Operators want to watch a robot move wafers between two cassettes without opening the machine. This fixed side panel lets them look in, and carries a request button.

Widths in mm are from the edge of the door on its left, heights from the floor.

- Room: 596 wide, up to a corner cover. Neighbouring doors run from 85 to 2,080.
- Frame posts: 25 behind the skin's face, with Ø6.6 holes at widths 17 and 579, heights 380, 1,130 and 1,780. M5 screws come through them from inside.
- To be seen: cassettes standing from 1,080 to 1,283, from a standing person's eye height.
- Pane: tinted acrylic against UV, 428 × 957 × 5, centred at 298 / 1,521.5 behind the panel. It is bonded on and needs a 15 wide rim.
- Request button: at 530 / 1,752, for a 22.5 hole, with a ring nut of Ø29 behind.
- Wiped with isopropanol.
- Make ten a year.

The window runs from 1,058 to 1,985 over the floor. Its lower edge lies just under the cassettes, and its upper part lets a standing person look down on them. It is 398 wide, so the pane laps it by 15 all round for the bond.

A crossbar 30 high is left at mid-height and ties the two side margins together. Below it an upright 55 wide divides the opening again. One pane covers all three openings, and both bars give it more area to bond to. Isopropanol can craze bare acrylic, so the pane's designer is asked for a hard coat over its whole outer face, 428 × 957. The bond lies on that face too, and adhesive grips such a coat poorly, so the coat is roughened before bonding, only where the panel hides it.

Each margin is 95 wide. On the right it holds the request button, whose ring nut clears the pane's edge by 3.5.

The panel is 1.5 mm 304 sheet, laser cut, folded to a tray of 588 × 1,995 and polished for wiping. Its sides are 25 deep, to reach the posts. They end in 20 wide lips with holes for six pressed-in M5 nuts, so the screws from inside leave no mark on the face.

CAD program (OpenSCAD, mm):

```openscad
// Handler panel, seen from outside. The origin is its lower left corner,
// 4 from the edge of the door on its left and 85 over the floor; y points inward.

$fn = 96;

LENGTH = 3100;
SKIRT = 85;
DOOR_TOP = 2080;
DOOR_H = DOOR_TOP - SKIRT;
CORNER = 176;
SKIN = 1.5;                     // sheet
SEAM = 4;                       // gap between panels
BEND = 4;                       // inside radius of the folds on the long brake
STAND_OFF = 25;                 // from the skin's face to the frame
PANEL_LIP = 20;
SEAMS = [660, 1495, 2330];      // between electrical, film, press and handler bays
HANDLER_PANEL_W = LENGTH - CORNER - SEAMS[2] - 1.5 * SEAM;
WINDOW_MARGIN = 95;
WINDOW_R = 50;
WINDOW_TOP = 1985;
WINDOW_SILL = 1058;
GLAZING_BAR_Z = 1522;
GLAZING_BAR = 30;
MULLION = [305, 360];
PANEL_SCREW_IN = 13;
PANEL_SCREW_Z = [380, 1130, 1780];
BUTTON_IN = 62;
BUTTON_Z = 1752;
BUTTON_HOLE = 22.5;
CLINCH_HOLE = 6.4;
eps = 0.1;

// Rectangle u by v with corner radius r, from its lower left corner.
module rounded(u, v, r) {
    translate([r, r]) offset(r = r) square([u - 2 * r, v - 2 * r]);
}

// Section of a closed sheet tube, u by v outside.
module folded(u, v) {
    difference() {
        rounded(u, v, BEND + SKIN);
        translate([SKIN, SKIN]) rounded(u - 2 * SKIN, v - 2 * SKIN, BEND);
    }
}

// Cutter through the sheet between y = span[0] and span[1], drawn in x and z.
module cut_y(span) {
    translate([0, span[1] + eps, 0])
        rotate([90, 0, 0])
            linear_extrude(span[1] - span[0] + 2 * eps) children();
}

// A panel with four flanges toward +y, from its lower left corner;
// the upright ones have a return lip.
module tray(w, h, depth, lip) {
    bend = BEND + SKIN;
    gap = SKIN + 0.2;

    // skin with the upright flanges and their lips
    translate([0, 0, bend])
        linear_extrude(h - 2 * bend)
            difference() {
                folded(w, depth);
                translate([lip, depth / 2]) square([w - 2 * lip, depth]);
            }

    // skin with the top and bottom flanges
    translate([bend, 0, 0])
        rotate([90, 0, 90])
            linear_extrude(w - 2 * bend)
                intersection() {
                    folded(2 * depth, h);
                    square([depth, h]);
                }

    // top and bottom flanges run on into the corners
    for (z = [0, h - SKIN])
        translate([gap, bend, z]) cube([w - 2 * gap, depth - bend, SKIN]);
}

// The opening in a panel w wide.
module window(w, sill, mullion) {
    height = WINDOW_TOP - sill;
    bar_z = GLAZING_BAR_Z - SKIRT;
    cut_y([0, SKIN])
        difference() {
            translate([WINDOW_MARGIN, sill - SKIRT])
                rounded(w - 2 * WINDOW_MARGIN, height, WINDOW_R, $fn = 192);
            translate([0, bar_z - GLAZING_BAR / 2]) square([w, GLAZING_BAR]);
            translate([mullion[0], bar_z - height])
                square([mullion[1] - mullion[0], height]);
        }
}

module fixed_panel(w) {
    difference() {
        tray(w, DOOR_H, STAND_OFF, PANEL_LIP);
        cut_y([STAND_OFF - SKIN, STAND_OFF])
            for (u = [PANEL_SCREW_IN, w - PANEL_SCREW_IN], z = PANEL_SCREW_Z)
                translate([u, z - SKIRT]) circle(d = CLINCH_HOLE);
    }
}

difference() {
    fixed_panel(HANDLER_PANEL_W);
    window(HANDLER_PANEL_W, WINDOW_SILL, MULLION);
    cut_y([0, SKIN])
        translate([HANDLER_PANEL_W - BUTTON_IN, BUTTON_Z - SKIRT])
            circle(d = BUTTON_HOLE);
}
```
